The left drive wheel of a floor robot swings on a sprung arm in a well. This cover closes the well and holds the arm down.

Datum: floor, between the wheels; x is negative to the left, y rearward, z up.

- Well rim: x -104 to -150.5, y -37 to 73, z 32.5. Screw posts at (-132, -42), (-99.5, 22) and (-120, 78), same height.
- Arm pivot: y 54.5, z 32.5. Journals ø28 at the inner wall and ø8 at the outer; the chassis holds their lower halves.
- Wheel: ø65, 18 wide, x -117, y 0, top at z 65 when up. The gear case beside it, x -127.5 to -146, tops out at z 53.5 and must stop there.
- Spring: ø9, at x -136, y 26, pushes up with 19 N; it needs its seat at z 65.8.
- Above: a cover at z 55, but from y -30.7 to 36.2 free up to z 68.

The stop takes 13 N at rest, more in knocks. Hair and grit. 100,000 a year.

The room above decides the shape: a low roof at z 54.3 and, only where wheel and spring need it, a tower up to z 67.6. With 1.8 mm walls that leaves the tyre 0.8 mm, which is tight but all there is.

At rest the spring pushes the tower up with 19 N and the gear case, through the stop, with another 13 N: 32 N together, and more in knocks. The stop's rib runs into the outer wall as well as the roof, so ABS is enough for that, and it moulds cheaply. The mould parts at the foot. Half-round seats in both side walls close over the arm's journals, so the arm drops in from above and three screws secure it without separate bearing caps.

A cup 2 mm deep under the tower's roof keeps the spring in place. Beside it a rib 2 mm thick reaches down to z 53.5 and stops the gear case level with the axle, so a knock on the wheel does not lever on the pivot. The stop stands about 26 mm outboard of the wheel's middle, and the journals take the moment from that. Fillets at the tower's foot and roof spread that load.

The part in build123d (millimetres):

```python
"""Left wheel hood."""

import math
from build123d import *

DRAFT = 1
SLIGHT = 0.6  # draft on ribs and deep walls
WALL = 2  # thickness of the screw lugs
ROOT = 0.8  # fillet at the foot of ribs and inner walls
CLEAR_D = 3.3


def climb(run, angle):
    return run * math.tan(math.radians(angle))


def lean(height, draft=DRAFT):
    return climb(abs(height), draft)


PINION_TEETH = 12
FIRST_TEETH, FIRST_MODULE = 48, 0.5
SECOND_TEETH, SECOND_MODULE = 45, 0.6
OUTPUT_TEETH, OUTPUT_MODULE = 44, 0.8
FIRST_AT = (PINION_TEETH + FIRST_TEETH) * FIRST_MODULE / 2
SECOND_AT = FIRST_AT + (PINION_TEETH + SECOND_TEETH) * SECOND_MODULE / 2
OUTPUT_AT = SECOND_AT + (PINION_TEETH + OUTPUT_TEETH) * OUTPUT_MODULE / 2
CASE_CIRCLES = [(0, 14.5), (OUTPUT_AT, 21)]
TRUNNION_D = 8
SLEEVE_D = 28.5
SPRING_SEAT_AT = 28.5
WHEEL_D = 65
ARM_X = 127.5  # the gear case's inner face
AXLE_Z = WHEEL_D / 2
WHEEL_WELL = 104, 150.5, -37, 73
HOOD_LOW, HOOD_TOP, HOOD_WALL = 54.3, 67.6, 1.8
HOOD_TOWER_Y = -30, 35.5
HOOD_SCREWS = [(132, -42), (99.5, 22), (120, 78)]
ARM_SPRING_X, ARM_SPRING = 136, (9, 0.9, 33, 11)  # outside, wire, free length, active coils
ALONG_X = Plane.YZ  # outlines in (y, z), heights along +x


def facing_up(edges):
    face = Face(Wire(edges))
    return face if face.normal_at().Z > 0 else Face(Wire([e.reversed() for e in reversed(edges)]))


def outline(*corners):
    """A polygon through (x, y), or (x, y, corner radius)."""
    points, runs = [Vector(*c[:2]) for c in corners], []
    for k, (p, c) in enumerate(zip(points, corners)):
        a, b = (points[k - 1] - p).normalized(), (points[(k + 1) % len(points)] - p).normalized()
        radius, half = c[2] if len(c) > 2 else 0, math.radians(a.get_angle(b)) / 2
        back = radius / math.tan(half)
        runs.append((p + a * back, p + (a + b).normalized() * (radius / math.sin(half) - radius), p + b * back) if radius else (p,))
    edges = []
    for run, following in zip(runs, runs[1:] + runs[:1]):
        if len(run) == 3:
            edges.append(Edge.make_three_point_arc(*run))
        if (run[-1] - following[0]).length > 1e-6:
            edges.append(Edge.make_line(run[-1], following[0]))
    return facing_up(edges)


def rect(x0, x1, y0, y1, radius=0):
    (x0, x1), (y0, y1) = sorted((x0, x1)), sorted((y0, y1))
    return outline((x0, y0, radius), (x1, y0, radius), (x1, y1, radius), (x0, y1, radius))


def prism(face, start, end, draft=DRAFT, plane=Plane.XY):
    """The outline at height start, drawn to height end, leaning inward by the draft."""
    rise = Vector(0, 0, abs(end - start))
    solid = Solid.extrude_taper(face, rise, draft) if draft else Solid.extrude(face, rise)
    return (solid if end > start else solid.mirror(Plane.XY)).moved(plane.location * Pos(0, 0, start))


def cone(at, d, start, end, draft=DRAFT, plane=Plane.XY):
    """A round pin, d across at height start."""
    rise = abs(end - start)
    solid = Solid.make_cone(d / 2, d / 2 - lean(rise, draft), rise) if draft else Solid.make_cylinder(d / 2, rise)
    return solid.moved(plane.location * Pos(at[0], at[1], start) * Rot(0 if end > start else 180, 0, 30))


def each(things):
    return things if isinstance(things, list) else [things]


def pad(faces, start, end, draft=DRAFT, plane=Plane.XY):
    add([prism(f, start, end, draft, plane) for f in each(faces)])


def boss(points, d, start, end, draft=SLIGHT, plane=Plane.XY):
    """Round bosses, d across at their free end."""
    add([cone(p, d + 2 * lean(end - start, draft), start, end, draft, plane) for p in each(points)])


def bore(points, d, mouth, floor, draft=0, plane=Plane.XY):
    """Round holes, d across at their floor."""
    add([cone(p, d + 2 * lean(floor - mouth, draft), mouth, floor, draft, plane) for p in each(points)], mode=Mode.SUBTRACT)


def cut(solids):
    add(solids, mode=Mode.SUBTRACT)


def block(x0, x1, y0, y1, z0, z1, radius=0):
    return prism(rect(x0, x1, y0, y1, radius), z0, z1, 0)


def edges_at(shape, height, plane=Plane.XY):
    return [e for e in shape.edges() if all(abs(plane.to_local_coords(e @ t).Z - height) < 1e-3 for t in (0, 0.5, 1))]


def rounded(solid, height, radius, plane=Plane.XY):
    """The solid with its edges at that height rounded."""
    return solid.fillet(radius, edges_at(solid, height, plane))


def rooted(solid, foot, radius=ROOT):
    """A wall or boss with a fillet round its foot at that height."""
    box = solid.bounding_box()
    floor = block(box.min.X - 5, box.max.X + 5, box.min.Y - 5, box.max.Y + 5, foot, foot - math.copysign(1, box.center().Z - foot))
    standing, rim = solid + floor, edges_at(floor, foot)
    return standing.fillet(radius, [e for e in edges_at(standing, foot) if all((e @ 0.5 - r @ 0.5).length > 1 for r in rim)]) - floor


def make_wheel_hood_right():
    x0, x1, y0, y1 = WHEEL_WELL
    w, spring = HOOD_WALL, (ARM_SPRING_X, OUTPUT_AT - SPRING_SEAT_AT)
    with BuildPart() as hood:
        pad(rect(*WHEEL_WELL, 8), AXLE_Z, HOOD_LOW, SLIGHT)
        tower = rounded(prism(rect(x0 + 0.4, x1 - 0.4, *HOOD_TOWER_Y, 6), HOOD_LOW, HOOD_TOP, SLIGHT), HOOD_TOP, 1.5 * w)
        add(rooted(tower, HOOD_LOW) & prism(rect(*WHEEL_WELL, 8), AXLE_Z, HOOD_TOP + 1, SLIGHT))
        pad([rect(x - 4, x + 4, min(y, y1) - 4, max(y, y0) + 4, 3) if x > x0 else rect(x - 4, x0 + 4, y - 4, y + 4, 3) for x, y in HOOD_SCREWS], AXLE_Z, AXLE_Z + WALL, 0)
        cut(rounded(prism(rect(x0 + w, x1 - w, y0 + w, y1 - w, 8 - w), AXLE_Z, HOOD_LOW - w, SLIGHT), HOOD_LOW - w, w / 2))
        cut(rounded(prism(rect(x0 + w + 0.4, x1 - w - 0.4, HOOD_TOWER_Y[0] + w, HOOD_TOWER_Y[1] - w, 6 - w), HOOD_LOW - 2 * w, HOOD_TOP - w, SLIGHT), HOOD_TOP - w, w / 2))
        bore(HOOD_SCREWS, CLEAR_D, AXLE_Z, AXLE_Z + WALL)
        arm_bearings(1)
        boss(spring, ARM_SPRING[0] + 3, HOOD_TOP - w, HOOD_TOP - w - 2)
        bore(spring, ARM_SPRING[0] + 0.4, HOOD_TOP - w - 2, HOOD_TOP - w)
        pad(rect(ARM_X + 13, x1 - 1.2, -1, 1), HOOD_TOP - w, AXLE_Z + CASE_CIRCLES[1][1], SLIGHT)  # the arm's upper stop
    return hood.part


def arm_bearings(side):
    """The two round seats of a wheel arm, half in the chassis and half in the hood."""
    x0, x1 = WHEEL_WELL[:2]
    bore((OUTPUT_AT, AXLE_Z), SLEEVE_D - 0.2, side * (x0 - 1), side * (x0 + 3), plane=ALONG_X)
    bore((OUTPUT_AT, AXLE_Z), TRUNNION_D + 0.3, side * (x1 - 3), side * (x1 + 1), plane=ALONG_X)


with BuildPart() as hood:
    add(make_wheel_hood_right().mirror(Plane.YZ))

result = hood.part
```
